This gimbal arm carries the tilt motor and slides sideways to balance a phone, against which its own weight should count. Datum: where the axes cross; x along the tilt axis, y up the roll axis.

- Saddle: floor at y -77. It wedges a 14 mm wide bar at 45° on both upper edges, at y -65. Travel -20 to +10. Floor grooves 2.1 x 1.4 mm, 4.65 mm off centre, end at x 8 and -18. A 6.4 mm wire post, 2.4 mm high, stands on the roll axis.
- Motor: 32 mm across, back at x 75.7, three M2 screws on 12 mm radius; 32.6 mm board behind; cap spigot 36.1 mm.
- Rotor housing begins at x 67.8. Its 32° lug must stop after 320°.
- Lock slider: straddles a 2.4 mm wall, 22.6 to 27.4 mm below the tilt axis. It slides up 2.7 mm to lock, and its leaf clicks over a ridge 35.5 mm below that axis.
- Four 0.8 mm wires, enclosed.
- Load: 6 N at x -40.
- Readable setting.
- 50,000 yearly.

Since weight opposite the phone is useful, the arm is die-cast in aluminium A380, twice as dense as filled nylon and much stiffer. It is painted.

A bar 12 mm high and 14 mm wide lies in the saddle, with 1.6 mm chamfers for the wedges. It bends up at 45° to a 40 mm cup round the motor. One side is an open channel for the wires, with 2.4 mm walls, so the channel draws without a side core, though the cup's two rooms and the wire post's slot need one each; three M2 bosses hold its cover. Below the cup, where the lock's slot weakens it, 6 N x 113 mm gives under 10 MPa in bending. With the roll axis level, the same 678 N mm twists the open section, whose torsion constant is about 80 mm^4 there: 678 x 2.4 / 80 = 20 MPa of shear, against about 90 at yield.

The slot for the wire post is 42.4 mm long: 30 of travel, 6.4 of post and 3 spare at each end. The bar alone would not keep the wires enclosed: the saddle's floor is 40 mm across, so at either stop 16 mm of the slot stands open under the bar. A glass-braid sleeve of 2.5 mm bore therefore encloses the four wires, all along the bar; it flattens to pass the 2 mm left under the cover's bosses. Two lugs under the bar, 28 mm each side of centre, stand 1.2 mm into the saddle's grooves and stop the slide.

In the cup, a rib of 360 - 320 - 32 = 8° stops the rotor's lug. A slot below it guides the lock, and a ridge holds it at either end. Notches every 2 mm, longer every 10, show the setting.

CAD program (CadQuery, mm):

```python
"""Roll arm. Die cast: it is stiff, cools the tilt motor, and is the phone's counterweight."""

from math import cos, radians, sin
import cadquery as cq

DRAFT, FINE = 1, 0.6  # degrees: usual, and on faces that fit
POD_R = 20
BORE_R = 18.2
CUP_L = 13.3
SEAM = 0.5
STATOR_Z = -7.4
BULKHEAD_Z = -9.2
DRIVER_Z = -10
STATOR_SCREWS = [(12 * cos(radians(a)), 12 * sin(radians(a))) for a in (90, 210, 330)]
STOP_RIB = 8
LOCK_END = -27.4
RIDGE_Y = -35.5
ROLL_LEAN = 45
TILT_SEAM = 68.3
ARM_T = 10.5
ARM_WALL = 2.4
PAN_CHAMFER = 2.7
BAR_TOP, BAR_H, BAR_W, BAR_END, BAR_KNEE, BAR_CHAMFER = -65, 12, 14, -35, 39, 1.6
TICKS, BAR_TRAVEL = range(-20, 31, 2), (-20, 10)
BAR_STOP, WIRE_POST, WIRE_ROOM = 28, 6.4, 3  # the stop lugs; the wires' post, and the room left beside it at either stop
COVER_T, COVER_TAP, COVER_SCREWS = 1.6, 5.5, [(-30, -70), (31, -70), (61.5, -49.9)]
DRIVER_PLUGS = {"in": (4, -11.5), "out": (11.5, 2.6)}


def drawn(sketch, z0, z1, at=(0, 0), draft=DRAFT):
    """Extrudes a sketch from z0 to z1, narrowing by the draft on its way."""
    return cq.Workplane("XY", origin=(*at, z0)).placeSketch(sketch).extrude(z1 - z0, taper=draft)


def block(w, h, z0, z1, at=(0, 0), r=0, draft=DRAFT):
    """A drafted pad or pocket, w x h at z0, with corners of radius r."""
    sketch = cq.Sketch().rect(w, h)
    if r:
        sketch = sketch.vertices().fillet(r).reset()
    return drawn(sketch, z0, z1, at, draft)


def post(d, z0, z1, at=((0, 0),), draft=DRAFT):
    """Drafted bosses or cored holes, d across at z0."""
    return cq.Workplane("XY", origin=(0, 0, z0)).pushPoints(list(at)).circle(d / 2).extrude(z1 - z0, taper=draft)


def hole(d, z0, z1, at=((0, 0),)):
    return post(d, z0, z1, at, 0)


def on_arm(tool):
    """Moves a shape from the cup's frame, with z along the tilt axis, to its place on the arm."""
    return tool.rotate((0, 0, 0), (0, 1, 0), -90).translate((TILT_SEAM, 0, 0))


def cup():
    points = [(0, 0), (POD_R, 0), (POD_R, -PAN_CHAMFER), (POD_R - 0.12, -CUP_L), (0, -CUP_L)]
    return cq.Workplane("XZ").polyline(points).close().revolve(360, (0, 0, 0), (0, 1, 0))


def bulkhead_openings():
    """The stator's opening and screw holes, and windows under the driver board's soldered wires."""
    openings = hole(15, STATOR_Z + 1, DRIVER_Z).union(hole(2.2, STATOR_Z + 1, DRIVER_Z, STATOR_SCREWS))
    for (x, y), angle in ((DRIVER_PLUGS["in"], 0), (DRIVER_PLUGS["out"], 90)):
        window = (
            cq.Workplane("XY", origin=(-x, y, STATOR_Z + 1))
            .slot2D(8.6, 2.6, angle)
            .extrude(DRIVER_Z - STATOR_Z - 1)
        )
        openings = openings.union(window)
    return openings


def spacers():
    """Spacers for the driver board behind the bulkhead."""
    return post(4.6, BULKHEAD_Z, DRIVER_Z, STATOR_SCREWS).cut(hole(2.2, STATOR_Z + 1, DRIVER_Z - 1, STATOR_SCREWS))


def lock_slot():
    """The lock slider goes in from the motor's room, and the wires pass under it."""
    return (
        block(7.6, 5.2, 0.5, ARM_WALL - ARM_T - 0.5, (0, -18))
        .union(block(7.2, 3.2, STATOR_Z, BULKHEAD_Z - 0.4, (0, -16.2)))
        .union(block(4.2, 10, 0.5, -ARM_WALL - 0.3, (0, LOCK_END + 5), draft=0))
    )


def lock_ridge():
    """The lock's leaf clicks over it, and bears on one of its flanks at either end."""
    points = [(RIDGE_Y + y, z - ARM_WALL) for y, z in ((-2.2, 1.4), (-2.2, 0.3), (0, -0.7), (2.2, 0.3), (2.2, 1.4))]
    return cq.Workplane("YZ").polyline(points).close().extrude(5.2, both=True)


def stop_rib():
    """The turn stop, a part of a ring on the cup's wall."""
    r0, r1 = 16.5, BORE_R + 0.5
    c, s = cos(radians(STOP_RIB / 2)), sin(radians(STOP_RIB / 2))
    return (
        cq.Workplane("XY", origin=(0, 0, STATOR_Z))
        .moveTo(-r0 * c, r0 * s)
        .lineTo(-r1 * c, r1 * s)
        .threePointArc((-r1, 0), (-r1 * c, -r1 * s))
        .lineTo(-r0 * c, -r0 * s)
        .threePointArc((-r0, 0), (-r0 * c, r0 * s))
        .close()
        .extrude(-SEAM - STATOR_Z, taper=FINE)
    )


C45 = cos(radians(ROLL_LEAN))


def arm_outline(inset, start):
    """The roll arm seen square to its bend: y runs along the roll axis, from the tilt axis."""
    x0, x1, y0, y1 = TILT_SEAM + inset, TILT_SEAM + ARM_T - inset, BAR_TOP - inset, BAR_TOP - BAR_H + inset
    inner, outer = BAR_KNEE - BAR_TOP + inset / C45, BAR_KNEE - BAR_TOP + (BAR_H + 0.4 - inset) / C45  # x - y on the slope
    corners = [((BAR_END + inset, y0), 4.2 - inset), ((inner + y0, y0), 3 + inset), ((x0, x0 - inner), 3 + inset), ((x0, start), 0),
               ((x1, start), 0), ((x1, x1 - outer), 14 - inset), ((outer + y1, y1), 18 - inset), ((BAR_END + inset, y1), 4.2 - inset)]
    points = [point for point, _ in corners[::-1]]
    outline = cq.Sketch().polygon(points + points[:1])
    for point, r in corners:
        if r:
            outline = outline.vertices(cq.selectors.NearestToPointSelector((*point, 0))).fillet(r).reset()
    return outline


def post_slot():
    """The saddle's wire post runs here, and stays clear of both ends. The slot outreaches the saddle, so the wires are sleeved."""
    length = BAR_TRAVEL[1] - BAR_TRAVEL[0] + WIRE_POST + 2 * WIRE_ROOM
    return (
        cq.Workplane("XY")
        .box(length, ARM_WALL + 0.4, 7.9, centered=(True, False, True))
        .edges("|Y")
        .fillet(1)
        .translate((-sum(BAR_TRAVEL) / 2, BAR_TOP - BAR_H, 0.6))
    )


back = -BAR_W / 2
arm = drawn(arm_outline(0, -14), back, -back, draft=FINE).faces("|Z").edges().chamfer(BAR_CHAMFER)
arm = arm.union(on_arm(cup()))
arm = arm.cut(drawn(arm_outline(ARM_WALL, -POD_R - 0.1), back, -back - 2, draft=FINE))  # wire channel

for (x, y), angle in zip(COVER_SCREWS, (0, 0, 45)):  # bosses on the inner wall
    boss = block(5.8, 7, -back - 1.6, back + COVER_T, (0, 0.9), 1, FINE)
    arm = arm.union(boss.rotate((0, 0, 0), (0, 0, 1), angle).translate((x, y, 0)))
arm = arm.cut(hole(2, back + COVER_T, back + COVER_T + COVER_TAP, COVER_SCREWS))

for x in (-1, 1):  # stop lugs
    arm = arm.union(block(3, 3, back + BAR_CHAMFER, -3.8, (x * (BAR_STOP + 1.5), BAR_TOP - BAR_H + 0.3), draft=0))

# Motor and board rooms, turn stop, and the ridge for the lock's detent
for room in (post(2 * BORE_R, 0.5, STATOR_Z), post(2 * BORE_R, -CUP_L, BULKHEAD_Z), bulkhead_openings(), lock_slot()):
    arm = arm.cut(on_arm(room))
for feature in (spacers(), stop_rib(), lock_ridge()):
    arm = arm.union(on_arm(feature))

arm = arm.cut(post_slot())
for x in TICKS:
    arm = arm.cut(block(0.5, 0.8, 3 if x % 10 else 0, -back, (x, BAR_TOP), draft=0))

result = arm
```
